A 650 kg machine on castors is pushed by a cross bar, and one of these stands at each end of that bar and ties it to the flat steel deck. Taking the point where the part's axis meets the deck as datum, the 25 mm round bar butts square against its inner side 224 mm to the rear and 555 mm up, and an upright post 150 mm to the rear props it from below, about 330 mm up. A hard push of 600 N may fall on one side alone; the top end is shut by a small welded plate, and 120 are needed a year.

The bar's place fixes the lean: 224 mm back over 555 mm up is 22° from upright. I use 30 × 30 × 2 mm square tube in S235. Its flat sides let the bar and the post be welded on without coping, which round tube would need.

The part bends most where the post props it. The push acts about 225 mm above that point: 600 × 0.225 = 135 N·m, or about 70 MPa in this section, well under the yield of 235.

Sawing is all it takes. The foot is mitred at 22° to lie flat on the deck, and the top is cut square. The axis is 618 mm long, which puts the bar's centre 19 mm below the end and leaves 6.5 mm of flat above the bar for its weld.

The model, in FreeCAD:

```python
"""Handle brace, drawn unleaned: z runs up its axis from the point where that meets the deck, and the rear is toward -x."""

import FreeCAD as App
import Part
from FreeCAD import Vector

HANDLE = 30
HANDLE_WALL = 2
HANDLE_R = 3
BRACE_LEAN = 22
BRACE_L = 618


def rounded_bar(z, width, height, length, radius):
    bar = Part.makeBox(width, height, length, Vector(-width / 2, -height / 2, z))
    corners = [e for e in bar.Edges if abs(e.CenterOfMass.z - (z + length / 2)) < 0.001]
    return bar.makeFillet(radius, corners)


def hollow_section(z, width, height, length, wall, radius):
    outer = rounded_bar(z, width, height, length, radius)
    inner = rounded_bar(z, width - 2 * wall, height - 2 * wall, length, radius - wall)
    return outer.cut(inner)


brace = hollow_section(-HANDLE, HANDLE, HANDLE, BRACE_L + HANDLE, HANDLE_WALL, HANDLE_R)

# everything below the leaning deck plane
below_deck = Part.makeBox(4 * HANDLE, 4 * HANDLE, 2 * HANDLE, Vector(-2 * HANDLE, -2 * HANDLE, -2 * HANDLE))
below_deck.rotate(Vector(0, 0, 0), Vector(0, 1, 0), BRACE_LEAN)
brace = brace.cut(below_deck)

result = brace
Part.show(result)
```
